- Keeps an open row of 4 mm balls in a slide's carriage while the carriage is out of its base.
- Datum: carriage middle x = 0, mid-plane y = 0, all in the plane of the ball centres.
- Ball row: centres at y = 19.75, along the 54 mm carriage.
- End caps: outer faces at x = ±34. Each has a groove 0.8 mm wide and 0.6 mm deep running inward to y = 10.8, where a hole 3.3 mm deep from the outer face takes an end of the piece. The edge between groove and hole is rounded to a 1.2 mm radius, which leaves room for the inside of a bend. A wiper lies flat on the cap, so nothing may stand proud.
- Base: in use the piece runs in a slot 1.2 mm high that ends at y = 23, and must touch neither slot nor loaded balls.
- It carries only the balls' weight, and goes on by hand after the caps.
- One for each row, 6,000 a year.

This piece must be thin, hold itself and survive being sprung over the second cap. Bent spring wire does all three without a fastener, and stainless 301 needs no coating that could flake into the raceway.

The wire is 0.6 mm thick, so it lies flush in the caps' grooves and has 0.3 mm above and below in the base's slot. Its long side runs at y = 22.35. That leaves 0.3 mm to the balls, which reach y = 21.75, and 0.35 mm to the slot's end. The balls can move only that 0.3 mm outward, so they can't fall out.

The long side spans 67.4 mm between the centres of its two legs. Each leg runs 11.55 mm inward and ends in a hook 2.7 mm long, which stops short of the bottom of its hole. All four bends have a 1.5 mm radius and lie in one plane, so the piece is symmetrical and fits either row.

The part in FreeCAD (millimetres):

```python
"""Retaining wire. Keeps a row of balls in the carriage; one end hooks into the near cap, and the other is sprung into the far one"""

import math
import FreeCAD as App
import Part
from FreeCAD import Vector

WIRE_D, WIRE_Y, WIRE_BEND = 0.6, 22.35, 1.5
HOOK_Y, HOOK_L = 10.8, 2.7
CARRIAGE_L = 54
CAP_T = 7
WIRE_GROOVE_DEPTH = 0.6
WIRE_X = CARRIAGE_L / 2 + CAP_T - WIRE_GROOVE_DEPTH + WIRE_D / 2

points = [
    Vector(HOOK_L - WIRE_X, HOOK_Y, 0),
    Vector(-WIRE_X, HOOK_Y, 0),
    Vector(-WIRE_X, WIRE_Y, 0),
    Vector(WIRE_X, WIRE_Y, 0),
    Vector(WIRE_X, HOOK_Y, 0),
    Vector(WIRE_X - HOOK_L, HOOK_Y, 0),
]

# Straight runs joined by an arc at each square corner
edges = []
start = points[0]
for before, corner, after in zip(points, points[1:], points[2:]):
    u = (before - corner).normalize() * WIRE_BEND
    v = (after - corner).normalize() * WIRE_BEND
    middle = corner + (u + v) * (1 - math.sqrt(0.5))
    edges.append(Part.LineSegment(start, corner + u).toShape())
    edges.append(Part.Arc(corner + u, middle, corner + v).toShape())
    start = corner + v
edges.append(Part.LineSegment(start, points[-1]).toShape())
path = Part.Wire(edges)

profile = Part.Wire([Part.makeCircle(WIRE_D / 2, points[0], Vector(-1, 0, 0))])
wire = path.makePipeShell([profile], True, False)

result = wire
Part.show(result)
```
